- Closes a lifting column that turns a litter rake, and slides it on its housing.
- Datum: the rake's axis; x forward, z up; depth from the housing's inner face.
- Housing wall ends at depth 2.2. Its keel, 4 mm wide, reaches 7.3; x -12.6, z -47.4 to -7.4 with the column down. Stroke 60 mm, stopped here. The lifting rack is 22 mm behind the datum.
- Column's open face at depth 4.6: x -20 to 63, z -111 to 5, and to 11 behind x 25. Its four screw bosses end at 19.6.
- A 12 mm steel hub turns on the datum, from depth 4.8, with 60 N. The 6 mm rake rod drops into it from above.
- A 5 mm dowel at x 3.7, z -20.9, carries gears from depth 12.6, with 120 N.
- A worm's bush at x 23, z -8, and a sensor at x 0.4, z -36.6, need holding.
- The rake lifts 0.5 kg of litter at the tips of its tines, 126 mm from the datum. The lift has 45 N.
- A cap slides 10 mm forward on the column's top. Its 6 mm boss, at depth 13.2, starts from x 43.4 and needs a slot; a 2.9 mm screw in this plate, at x 57.6, z -0.1, stops it.
- A 2.2 mm screw at x -16.4, z 7, also goes through the plate into the column. Two leads leave the column at x 62, z -90, and are gripped between depths 14.4 and 19.4.
- 30,000 a year.

The plate is a slide and a bearing at once, so I make it of acetal, which needs no separate bushes. It is moulded with a 2 mm wall and runs 0.4 mm off the housing.

The keel runs in a groove 4.4 mm wide and 100 mm long: 40 mm of keel plus 60 mm of stroke, so the groove's ends are the stops. The rake's load hangs on its tines, up to 22 + 126 = 148 mm from the rack. With a 40 mm guide and friction of 0.2, 5 N of litter there costs about 2 x 0.2 x 5 x 148 / 40 = 7.4 N of the lift's 45 N. The rack itself pushes only 9.5 mm from the keel: 2 x 0.2 x 9.5 / 40 = 0.1, far under 1, so it doesn't jam.

The hub turns in a 12.2 mm bore, 7 mm long, under 1 MPa. A 6.4 mm slot opens it at the top for the rod. The dowel is pressed into a boss 7.8 mm deep, at about 3 MPa.

Deep wells take the screw heads down to the column's bosses. A pad holds the worm's bush in place, and a small boss with a peg sets the sensor.

CAD program (CadQuery, mm):

```python
"""Near column plate, in side view: x forward, y up (the brief's z), z the depth from the housing's inner face. The datum, the rake's axis, is at x 58.6, y 181.4."""

import math
import cadquery as cq

DRAFT = 1.0
THIN = 2.0  # wall of the column and its plate
SCREW_D = 2.9
PILOT, CLEAR, BOSS = 2.3, 3.3, 6.4
SMALL_PILOT, SMALL_CLEAR, SMALL_BOSS = 1.7, 2.5, 5.0
WELL, WELL_TUBE = 6.4, 9.8  # a sunk head and the tube round it
PRESS = 0.08
MODULE = 1.5
PINION_TEETH = 16
PITCH_R = MODULE * PINION_TEETH / 2
BOARD_T = 1.6
HALL_BOARD = (-8, 10, -5.5, 5.5)
HALL_CHIP = 7
INNER = 200
NEAR = dict(front=122, step=84, depth=29.6, cap_screw=102)
LIFT = 60
LIFT_ROD = (24.5, 175)
RACK_X = LIFT_ROD[0] + PITCH_R
COLUMN_X, COLUMN_Y, COLUMN_TOP, COLUMN_DECK = RACK_X + 1.25 * MODULE, 70, 192.4, 186
PLATE_Z, BODY_Z = 2.6, 4.6
KEEL_X, KEEL_Y, KEEL_W = 46, (134, 174), 4  # close to the rack, so that the column can't cock and jam
CAP_TOP = 194.5
CAP_SLIDE = 10
CAP_DEPTH, CAP_WASHER, SCREW_HEAD = 13.2, (3.2, 9, 0.8), 5.5
HEAD_SCREW = (42.2, 188.4)
STOP_Y = 181.3
RAKE = (58.6, 181.4)
RAKE_D = 6
RAKE_ENDS = (-214.6, 210.8)
SECTOR_MODULE = 1.25
SECTOR_TEETH = 22
RAKE_PINION_TEETH = 12
SECTOR_HUB = 12
WHEEL_LINE = -80
DOWEL = (5, 24)
SECTOR_CENTRES = SECTOR_MODULE * (SECTOR_TEETH + RAKE_PINION_TEETH) / 2
WHEEL_AT = (RAKE[0] + SECTOR_CENTRES * math.cos(math.radians(WHEEL_LINE)), RAKE[1] + SECTOR_CENTRES * math.sin(math.radians(WHEEL_LINE)))
WHEEL_TEETH = 27
WORM_MODULE = 1
WORM_D = 12
WORM_LEAD = 3.15
HELIX = round(math.degrees(math.atan(WORM_LEAD / math.pi / WORM_D)), 1)
WHEEL_R = WHEEL_TEETH * WORM_MODULE / math.cos(math.radians(HELIX)) / 2
WHEEL_Z = 12.6
WHEEL_FACE = 7
WORM_AT = (WHEEL_AT[0] + WHEEL_R + WORM_D / 2, WHEEL_Z + WHEEL_FACE / 2)  # x and depth
WORM_HUB_L = 10
WORM_L = 13.2
WORM_BUSH, SHELF_T = (8, 2, (12, 2)), 2.6  # flanged sintered bush 4 x 8 x 4, and the shelf that holds it
THRUST = (4, 9, 4)
WORM_LEVEL, WORM_TOP = WORM_HUB_L + WORM_L / 2, WORM_HUB_L + WORM_L
WORM_Y = WHEEL_AT[1] - WORM_LEVEL
SHELF_Y = WORM_Y + WORM_TOP + THRUST[2] + WORM_BUSH[2][1]
ZERO_ANGLE = 258
ZERO_R = 9
ZERO_Z = 9


def tan(degrees):
    return math.tan(math.radians(degrees))


def polar(r, degrees, about=(0, 0)):
    return (about[0] + r * math.cos(math.radians(degrees)), about[1] + r * math.sin(math.radians(degrees)))


def prism(x0, x1, y0, y1, r, z0, z1, draft, corners=None):
    """A rectangle with rounded corners at z0, drawn to z1 and narrowing by draft on the way."""
    length, width, inset = x1 - x0, y1 - y0, (z1 - z0) * tan(draft)
    first = cq.Sketch().rect(length, width).vertices(corners).fillet(r)
    last = cq.Sketch().rect(length - 2 * inset, width - 2 * inset).vertices(corners).fillet(r - inset)
    return (
        cq.Workplane("XY", origin=((x0 + x1) / 2, (y0 + y1) / 2, z0))
        .placeSketch(first, last.moved(cq.Location(cq.Vector(0, 0, z1 - z0))))
        .loft(ruled=True)
    )


def pad(x0, x1, y0, y1, top):
    """A sharp-cornered pad on the plate."""
    return (
        cq.Workplane("XY", origin=((x0 + x1) / 2, (y0 + y1) / 2, BODY_Z))
        .rect(x1 - x0, y1 - y0)
        .extrude(top - BODY_Z, taper=0.6)
    )


def cones(places, d, z0, z1, draft):
    """Rounds of diameter d at z0, drawn to z1 and narrowing by draft on the way."""
    height = abs(z1 - z0)
    solid = cq.Solid.makeCone(d / 2, d / 2 - height * tan(draft), height, cq.Vector(0, 0, 0), cq.Vector(0, 0, math.copysign(1, z1 - z0)))
    return cq.Workplane("XY", origin=(0, 0, z0)).pushPoints(places).eachpoint(lambda loc: solid.moved(loc))


def holes(places, d, z0, z1):
    """Straight round holes."""
    return cq.Workplane("XY", origin=(0, 0, z0)).pushPoints(places).circle(d / 2).extrude(z1 - z0)


def pilot(at, z0, z1, d=PILOT):
    """The room of a pilot hole for a thread-forming screw, with its lead-in."""
    return cones([at], d + 0.1, z0, z1, 0.55).union(cones([at], d + 0.8, z0, z0 + math.copysign(0.5, z1 - z0), 45))


GRIP_Y, GRIP_Z = 91.5, (14.4, 19.4)  # the near column's two leads are held here, between its wall and a tongue on its plate
ROD_SEAT = RAKE_ENDS[1] - INNER + 0.8
ZERO_AT = polar(ZERO_R + HALL_CHIP, ZERO_ANGLE, WHEEL_AT)


def keel_groove(out=0.0):
    half = KEEL_W / 2 + 0.2 + out
    return prism(KEEL_X - half, KEEL_X + half, KEEL_Y[0] - LIFT - out, KEEL_Y[1] + out, 1.5 + out, PLATE_Z, PLATE_Z + 5 + out, 0.6)


def rod_way():
    """Open at the top, so that the rake lifts out."""
    half = RAKE_D / 2 + 0.2
    return prism(RAKE[0] - half, RAKE[0] + half, RAKE[1] - half, CAP_TOP, half - 0.05, PLATE_Z, ROD_SEAT, 0.6, "<Y")


side = NEAR
column_screws = [(x, y) for x, top in ((KEEL_X + 10, 128), (side["front"] - 9, 148)) for y in (COLUMN_Y + 9, top)]
# The screw that the head of the cap's screw meets, once the cap has slid open.
cap_stop = (side["cap_screw"] + CAP_SLIDE + (SCREW_HEAD + SCREW_D) / 2, STOP_Y)
stop_top = CAP_DEPTH - CAP_WASHER[1] / 2 - 0.2

part = (
    cq.Workplane("XY", origin=(0, 0, PLATE_Z))
    .moveTo(COLUMN_X, COLUMN_Y)
    .lineTo(side["front"] - 3, COLUMN_Y)
    .tangentArcPoint((3, 3))
    .lineTo(side["front"], COLUMN_DECK - 3)
    .tangentArcPoint((-3, 3))
    .lineTo(side["step"], COLUMN_DECK)
    .lineTo(side["step"], COLUMN_TOP - 3)
    .tangentArcPoint((-3, 3))
    .lineTo(COLUMN_X + 3, COLUMN_TOP)
    .tangentArcPoint((-3, -3))
    .close()
    .extrude(BODY_Z - PLATE_Z)
)
part = part.union(keel_groove(1.6)).cut(keel_groove())

# tubes that sink screw heads
seat = side["depth"] - 2 * THIN - 8
part = (
    part.union(cones(column_screws, WELL_TUBE, seat + THIN, PLATE_Z + 1, -0.6))
    .cut(cones(column_screws, WELL, seat, PLATE_Z, -0.6))
    .cut(holes(column_screws, CLEAR, seat, seat + THIN))
)
part = part.cut(holes([HEAD_SCREW], SMALL_CLEAR, PLATE_Z, BODY_Z))

# with the deck, it makes a slot for the cap's boss
part = part.union(pad(side["cap_screw"] - 3, side["front"] - 3, COLUMN_DECK - THIN, COLUMN_DECK - 0.1, CAP_DEPTH - 3.2))
part = part.union(cones([cap_stop], BOSS, stop_top, BODY_Z, -DRAFT)).cut(pilot(cap_stop, PLATE_Z, stop_top))

# the sector's hub runs in it
part = part.union(cones([RAKE], SECTOR_HUB + 5, ROD_SEAT, BODY_Z, -DRAFT)).cut(holes([RAKE], SECTOR_HUB + 0.2, ROD_SEAT, BODY_Z))

# pressed over the dowel as the plate is shut
part = (
    part.union(cones([WHEEL_AT], DOWEL[0] + 4, WHEEL_Z - 0.2, BODY_Z, -DRAFT))
    .cut(holes([WHEEL_AT], DOWEL[0] - PRESS, WHEEL_Z, BODY_Z))
    .cut(cones([WHEEL_AT], DOWEL[0] + 1.2, WHEEL_Z, WHEEL_Z - 0.6, 45))
)

# holds the worm's bush
part = part.union(pad(WORM_AT[0] - 3.8, WORM_AT[0] + 3.8, SHELF_Y + 0.1, SHELF_Y + SHELF_T - 0.4, WORM_AT[1] - WORM_BUSH[0] / 2))

part = part.union(cones([ZERO_AT], SMALL_BOSS, ZERO_Z, BODY_Z, -DRAFT)).cut(pilot(ZERO_AT, ZERO_Z, PLATE_Z + 0.9, SMALL_PILOT))
part = part.union(cones([polar(HALL_BOARD[3] + 1.3, ZERO_ANGLE - 90, ZERO_AT)], 2.2, ZERO_Z + BOARD_T, BODY_Z, -DRAFT))  # clocks the sensor
part = part.union(pad(side["front"] - 2.3, side["front"] - 0.1, GRIP_Y - 1.2, GRIP_Y + 1.2, GRIP_Z[0]))
part = part.cut(rod_way())

result = part
```
